Each of the cart's two pedals turns on an M10 bolt under the floor and pushes a plunger unit behind it. Design the piece that holds pivot and unit together between two cross tubes.

From the pivot, with x back and z up:
- tube faces at x −60 and x 305, both tubes from z −17 to z 23
- floor underside at z 23
- M8 stop bolt at (−19.3, −23)
- the unit's M8 bolts at (105, −80) and (165, −26), in 30 mm bosses that bear on your piece

The plunger's line is at z −53 and 15 mm to the side of the face that the unit is bolted to. A panic push puts 2 kN on it. A separate cheek holds the far end of the pivot and stop bolts. Expect splashed water and grit. Quantity: 4,000 a year.

Pivot and plunger unit push apart with 2 kN, so the shortest path between them is one flat plate. It is S235, 5 mm thick, laser-cut with all its holes, and welded to the cross tubes at both ends.

The plunger's line lies 17.5 mm from the plate's middle, which bends the plate sideways with 35 Nm. At the pivot's hole 74 mm of the plate's depth remains. That gives 74 x 5² / 6 = 308 mm³ and about 114 MPa, half the yield.

The lower edge drops to z −97, so the unit's lower boss bears fully on the plate, then rises again to the rear tube. The top edge at z 20 stays 3 mm below the floor. Holes are 10.5 mm for the pivot and 9 mm for the M8 bolts. As the pedals share one geometry, the same plate serves both.

The model, in CadQuery:

```python
"""Pedal plate, lying flat. The pivot is at the origin, x runs back and y is the brief's z, up."""

from math import cos, radians, sin

import cadquery as cq

PLATE = 5
PIN_HOLE = 10.5
SEAT_X, SEAT_PITCH = (885, 1235), 885
BEARER_X = (480, *SEAT_X, 1640, *(x + SEAT_PITCH for x in SEAT_X))
PEDAL_X = 560
PEDAL_STOP, STOP_ANGLE = 30, -130
STOP_PIN = (PEDAL_STOP * cos(radians(STOP_ANGLE)), PEDAL_STOP * sin(radians(STOP_ANGLE)))
PUSH_Z = -53
CYLINDER_BOLTS = [(105, PUSH_Z - 27), (165, PUSH_Z + 27)]

front, back = BEARER_X[0] + 20 - PEDAL_X, BEARER_X[1] - 20 - PEDAL_X

result = (
    cq.Workplane("XY")
    .polyline([(front, 20), (front, -42), (85, PUSH_Z - 44), (200, PUSH_Z - 44), (back, -12), (back, 20)])
    .close()
    .extrude(PLATE)
    .edges("|Z").edges("<X").edges("<Y").fillet(10)
    .edges("|Z").edges("<Y").fillet(20)
    .faces(">Z").workplane(origin=(0, 0, 0))
    .hole(PIN_HOLE)
    .pushPoints([STOP_PIN, *CYLINDER_BOLTS])
    .hole(9)
)
```
